Design the bracket that holds a rubber buffer at the end of a carriage's travel. The buffer is 40 mm in diameter and has an M8 stud 10 mm long. Its axis lies along the travel, 34 mm above a flat steel crossbar that is 40 mm wide in that direction. The carriage can push on it with 2,100 N before its drive slips.

Space is tight. Measured from the buffer's axis, a chain trough stands 27 mm to one side and a cover's lip hangs 26 mm to the other, down to 45 mm above the crossbar. The cover itself is 61 mm above the crossbar. It is damp and gritty under there. 24 a year.

A plain upright of flat bar does this: 40 x 12 mm S235, sawn 55 mm long and welded by its foot to the crossbar. The buffer screws into a tapped M8 hole 34 mm up, so no nut is needed behind it.

The push bends the foot with 2,100 x 34 = 71 N m. On a 40 x 12 section that is 74 MPa; 8 mm bar would reach 167 MPa. The 12 mm thickness leaves 14 mm of crossbar on each side for the weld.

The 40 mm width backs the buffer across its full diameter and keeps 7 mm from the trough and 6 mm from the lip. The top ends 6 mm below the cover. It is painted after welding.

CAD program (CadQuery, mm):

```python
"""Stop bracket."""

import cadquery as cq

CHAIN_W = 17
TRACK_Z = 604
TRACK_WALL = 2.5
STRIP_T = 8
TRACK_FLOOR = TRACK_Z + TRACK_WALL
CHAIN_Z = TRACK_FLOOR + STRIP_T + CHAIN_W / 2
PLATE_T = 12
LUG_HOLE_Z = 15
HANGER_Z = CHAIN_Z + LUG_HOLE_Z
BRACKET_W = 40
BRACKET_H = 55

result = (
    cq.Workplane("XY")
    .box(BRACKET_W, PLATE_T, BRACKET_H, centered=(True, True, False))
    .copyWorkplane(cq.Workplane("XZ", origin=(0, -PLATE_T / 2, HANGER_Z - TRACK_Z)))
    .hole(8)
)
```
